Please design the driving wheel's body for a toy vehicle. It carries a soft tyre, 30 mm outside, 23.4 mm bore and 6 mm wide, held by its own stretch alone.

The wheel is fixed on a 2 mm steel axle, which is knurled where the wheel sits. Measured outward along the axle from the gearbox wall, the tyre's middle is at 5.1 mm and the axle ends at 8 mm. A fixed cover begins at 8.6 mm. Nothing may rub on the wall or the cover.

Each wheel carries 2.5 N, and its motor can stall at 0.055 N m, which the joint with the axle must pass on. Indoor use. Two per toy make 400,000 a year.

The rim is 24 mm across, so the tyre is stretched by 0.6 mm, or 2.6%. That grips without glue and still goes on by hand. Rim and tyre are both 6 mm wide and end 0.5 mm short of the cover.

ABS is stiff enough for 2.5 N and cheap to mould. Hub wall, web and rim are all about 1.5 to 1.7 mm thick, so the rim cools evenly and stays round. The web lies in the middle, and both sides draw away from it.

The torque goes through a press fit: the bore is 1.97 mm for the 2 mm axle, whose knurl bites into the ABS. On a smooth axle the squeeze of 0.03 mm could be lost to the bore's tolerance and to creep. A wheel only 6 mm wide would give a short grip, so a 4.6 mm spigot extends the hub toward the gearbox. It stops 0.3 mm from the wall and makes the bore 7.8 mm long.

The part in CadQuery (millimetres):

```python
"""Wheel. The origin is on the axle in the tyre's middle, and +z points outward; the gearbox wall is at z = -5.1.
WHEEL_X and WHEEL_CASE_X, the places of the tyre's middle and of that wall, are measured from the toy's middle."""

import cadquery as cq

DRAFT = 0.6  # least draft, degrees
WHEEL_W = 6
WHEEL_X = 37.5
RIM_D = 24
SHAFT_GRIP = 1.97
WHEEL_CASE_X = 32.4

rim, side = RIM_D / 2, WHEEL_W / 2
half = [(0, side), (2.5, side), (2.7, 0.8), (rim - 1.7, 0.8), (rim - 1.5, side), (rim, side)]
post_start, post_end = -side + 0.5, WHEEL_CASE_X + 0.3 - WHEEL_X

post = (
    cq.Workplane("YX", origin=(0, 0, post_start))
    .circle(4.6 / 2)
    .extrude(post_start - post_end, taper=DRAFT)
)
hole = cq.Workplane("XY").circle(SHAFT_GRIP / 2).extrude(8, both=True)

wheel = (
    cq.Workplane("XZ")
    .polyline([*half, *[(r, -z) for r, z in reversed(half)]])
    .close()
    .revolve(360, (0, 0, 0), (0, 1, 0))
    .union(post)
    .cut(hole)
)

result = wheel
```
